Design the housing for the obstacle sensor on a small robot's neck. Measure from the neck's top surface and the centre plane; y runs backward, and the neck's middle lies at y −9.5.

- A closing plate 1.5 thick lies on the neck, with a 0.8 thick circuit board on it. The plate is 18.4 wide and reaches from y −21.4 to 2.4; the board is 18.2 wide and, once in place, reaches from y −21.3 to 1.3.
- The board carries an infrared lamp and a receiver, each 5 mm thick, at x ±4.8 and z 5.3. They look forward, with their tips at y −22.3 once the board has been lifted in and pushed forward by 1 mm.
- The lamp's light must not reach the receiver inside.
- Two 2 mm thread-forming screws come up through neck, plate and board at (±3.5, −6), as far as z 6.8. They are the only fixing.
- A plug 6.9 wide goes into the board's socket from behind, at x 0; the socket's mouth is at y 1.3.
- The robot weighs 0.67 kg and falls on its face at times.
- 3,000 a year.

Everything comes in from below, so the shell is a box open at the bottom, 21.6 × 27 × 11 mm. It is injection-moulded in ABS with walls of 1.5 mm, to stand up to falls.

Lamp and receiver look out through 5.2 mm holes with a bevelled rim. Their tips stay 0.64 mm behind the front face, so a fall meets the shell first. Between them a wall 1.2 mm thick comes down to the board and reaches back to y −10, which blocks the direct light. For this the ABS must be coloured with carbon black: undyed, or black from many other dyes, it lets infrared through.

Two posts also end on the board, at z 2.3. The screws pull them down, so they clamp board and closing plate to the neck without further parts. That leaves 4.5 mm of thread in 1.6 mm pilots.

A notch 7.2 mm wide, open at the top and rear, lets the plug in. One slide forms the sensor holes. The two slots above them and the fine line on top are only for looks.

CAD program (CadQuery, mm):

```python
"""Head shell."""

import cadquery as cq

DRAFT = 0.6
PITCH = 7
PILOT = 1.6  # for 2 mm thread-forming screws
BOARD_T = 0.8
NECK_Y = -9.5
HEAD_HALF, HEAD_FRONT, HEAD_BACK, HEAD_H, HEAD_WALL = 10.8, -23, 4, 11, 1.5
EYE_X, EYE_Z, EYE_D, EYE_RIM = 4.8, 5.3, 5.2, 0.4
BROW_X, BROW_Z, BROW = 7.8, 8.6, (3.2, 1.2)
LID_INSET, LID_SEAM = 0.9, 0.3
HEAD_NOTCH, HEAD_NOTCH_Y = 3.6, -3.5
HEAD_SCREWS = [(x * PITCH / 2, NECK_Y + PITCH / 2) for x in (-1, 1)]
HEAD_BASE = 1.5
BAFFLE_END = -10


def rect(x0, x1, y0, y1, r):
    return (
        cq.Sketch()
        .push([((x0 + x1) / 2, (y0 + y1) / 2)])
        .rect(x1 - x0, y1 - y0)
        .reset()
        .vertices()
        .fillet(r)
    )


def head_outline(inset=0):
    return rect(inset - HEAD_HALF, HEAD_HALF - inset, HEAD_FRONT + inset, HEAD_BACK - inset, 0.6)


EYES = [(side * EYE_X, EYE_Z) for side in (-1, 1)]
BROWS = [(side * BROW_X, BROW_Z) for side in (-1, 1)]

ceiling = HEAD_H - HEAD_WALL
board_top = HEAD_BASE + BOARD_T

shell = (
    cq.Workplane("XY")
    .placeSketch(head_outline())
    .extrude(HEAD_H, taper=DRAFT)
    .faces(">Z")
    .edges()
    .chamfer(0.4)
)
cavity = cq.Workplane("XY").placeSketch(head_outline(HEAD_WALL)).extrude(ceiling, taper=DRAFT)
shell = shell.cut(cavity)

posts = (
    cq.Workplane("XY", origin=(0, 0, ceiling))
    .pushPoints(HEAD_SCREWS)
    .circle(4.2 / 2)
    .extrude(board_top - ceiling, taper=DRAFT)
)
# keeps the lamp's light off the receiver
baffle = (
    cq.Workplane("XY", origin=(0, (HEAD_FRONT + 1 + BAFFLE_END) / 2, ceiling))
    .rect(1.2, BAFFLE_END - HEAD_FRONT - 1)
    .extrude(board_top - ceiling, taper=DRAFT)
)
shell = shell.union(posts).union(baffle)

seam_plane = cq.Workplane("XY", origin=(0, 0, HEAD_H - LID_SEAM))
seam = (
    seam_plane.placeSketch(head_outline(LID_INSET))
    .extrude(LID_SEAM)
    .cut(
        cq.Workplane("XY", origin=(0, 0, HEAD_H - LID_SEAM))
        .placeSketch(head_outline(LID_INSET + LID_SEAM))
        .extrude(LID_SEAM)
    )
)
shell = shell.cut(seam)

brows = (
    cq.Workplane("XZ", origin=(0, HEAD_FRONT, 0))
    .pushPoints(BROWS)
    .placeSketch(rect(-BROW[0] / 2, BROW[0] / 2, -BROW[1] / 2, BROW[1] / 2, 0.3))
    .extrude(-0.8)
)
shell = shell.cut(brows)

pilots = cq.Workplane("XY").pushPoints(HEAD_SCREWS).circle(PILOT / 2).extrude(ceiling)
shell = shell.cut(pilots)

head_notch = (
    cq.Workplane("XY", origin=(0, 0, board_top))
    .placeSketch(rect(-HEAD_NOTCH, HEAD_NOTCH, HEAD_NOTCH_Y, HEAD_BACK + 2, 0.4))
    .extrude(HEAD_H - board_top, taper=-DRAFT)
)
shell = shell.cut(head_notch)

# Holes with a lead-in at their mouth
for x, z in EYES:
    eye = (
        cq.Workplane("XY", origin=(x, HEAD_FRONT, z))
        .polyline([
            (0, 0),
            (EYE_D / 2 + EYE_RIM, 0),
            (EYE_D / 2, EYE_RIM),
            (EYE_D / 2, HEAD_WALL + 1),
            (0, HEAD_WALL + 1),
        ])
        .close()
        .revolve(360, (0, 0, 0), (0, 1, 0))
    )
    shell = shell.cut(eye)

result = shell
```
